When a robot's elbow opens too far, a lug on the forearm runs into a buffer. This part carries the lug out from the forearm's drum, 245 mm in diameter, past a reducer flange of 280 mm that stands in the way. The datum is the plane on which the lug stands, 5 mm below the drum's end. The lug's foot reaches from 157 to 237 mm from the elbow's axis and extends 55 mm back from the radial line where it meets the buffer. The buffer's housing passes 5 mm above the datum, the flange 17 mm above it. The blow is 72 kN, square to that radius, 197 mm from the axis and 25 mm above the datum. It is rare. Steel neighbours; 120 a year.

Everything above the datum is taken by the lug, the buffer and the flange, so the ear is a flat plate that lies wholly below it. It is laser cut from 25 mm S355, with its inner edge shaped to the drum for welding.

It reaches 243 mm from the axis and leaves 6 mm round the lug's foot for a weld. Toward the drum it widens, from 25° ahead of the contact line to 50° behind it, the side to which the blow pushes. Just outside the drum it is 132 mm deep, and 72 kN at 74 mm bends it to 73 MPa.

The blow also lies 37.5 mm off the plate's middle and twists it. This is worst at the inner end of the lug's foot, 157 mm from the axis, where the plate is only 113 mm deep: the twist gives a shear of about 133 MPa. With 38 MPa of direct shear at mid-depth that equals about 300 MPa in tension. S355 of this thickness yields at 345 MPa, so it bears this for a rare event.

CAD program (build123d, mm):

```python
"""Stop ear. Stands on the forearm's drum and carries a lug round the reducer's flange.

z = 0 is the datum, on which the lug stands, and Z points down from it, into the plate. X runs from the elbow's axis along the contact line.
"""

from math import cos, radians, sin
from types import SimpleNamespace as Sizes
from build123d import *

def polar(radius, angle, centre=(0, 0)):
    return centre[0] + radius * cos(radians(angle)), centre[1] + radius * sin(radians(angle))


WELD_GAP = 0.08                                # between a cut edge and a round wall; the welder dresses and bridges up to 1 mm, drawn nearly shut
FORE_DRUM = Sizes(od=245, wall=10, near=-80, far=80)
OPEN_STOP = (197, -91)
LUG = Sizes(root=55, h=45, width=80, mitre=30)
EAR = Sizes(t=25, root=(25, -50), land=6)      # root: degrees on the drum


def outline(*points):
    """A polygon; a corner given as (x, y, radius) is rounded."""
    with BuildSketch() as sketch:
        Polygon(*[p[:2] for p in points], align=None)
        for x, y, radius in [p for p in points if len(p) == 3]:
            fillet(sketch.vertices().sort_by_distance((x, y, 0))[0], radius)
    return sketch.sketch


out, seat = OPEN_STOP[0] + LUG.width / 2 + EAR.land, FORE_DRUM.od / 2 + WELD_GAP
first, last = (polar(seat - 1, angle) for angle in EAR.root)
with BuildPart() as piece:
    with BuildSketch():
        add(outline((0, 0), first, (out, EAR.land, 8), (out, -LUG.root - EAR.land, 8), last))
        Circle(seat, mode=Mode.SUBTRACT)
    extrude(amount=EAR.t)

result = piece.part
```
